A robot vehicle's 20 kg battery slides in and out through a side door, on a flat steel tray 221 mm wide. Two bearers, 280 mm apart along the slide, carry that tray above the cabinet's steel floor. Taking the floor's top face as datum, the door sill is at 27 mm, and the tray's underside must pass at least 10 mm above it. When the battery is drawn out to the tray's end, 95 mm beyond the outer bearer, that bearer takes about 263 N down and the inner one 67 N up. Floor, bearers and tray become one permanent assembly, coated afterwards, in a dry indoor vehicle. We need 300 a year.

The bearer has to fill at least 37 mm of height and hold both down and up, so it is welded to floor and tray. A length of 40 x 40 x 3 mm square tube in S235 does this with one saw cut at each end. Its 40 mm height puts the tray 13 mm above the sill.

The length of 215 mm supports nearly the whole width of the 221 mm tray and ends inside it. Two flat faces give long seams against floor and tray. The load of 263 N is small for two 3 mm walls, so the stock section decides the size. A solid bar would weigh 2.7 kg where the tube weighs 0.7 kg. There are no holes, and the open ends let wash water drain before coating.

The model, in OpenSCAD:

```openscad
// Battery bearer. As fitted, y is up and the floor's top face lies at y = -20.

$fn = 96;

TUBE = 40;
TUBE_WALL = 3;
TUBE_CORNER = 4;
BATTERY_LENGTH = 215;

module rounded_square(size, r) {
    offset(r) square(size - 2 * r, center = true);
}

// Square tube along z, about its middle.
module tube(length) {
    linear_extrude(length, center = true)
        difference() {
            rounded_square(TUBE, TUBE_CORNER);
            rounded_square(TUBE - 2 * TUBE_WALL, TUBE_CORNER - TUBE_WALL);
        }
}

tube(BATTERY_LENGTH);
```
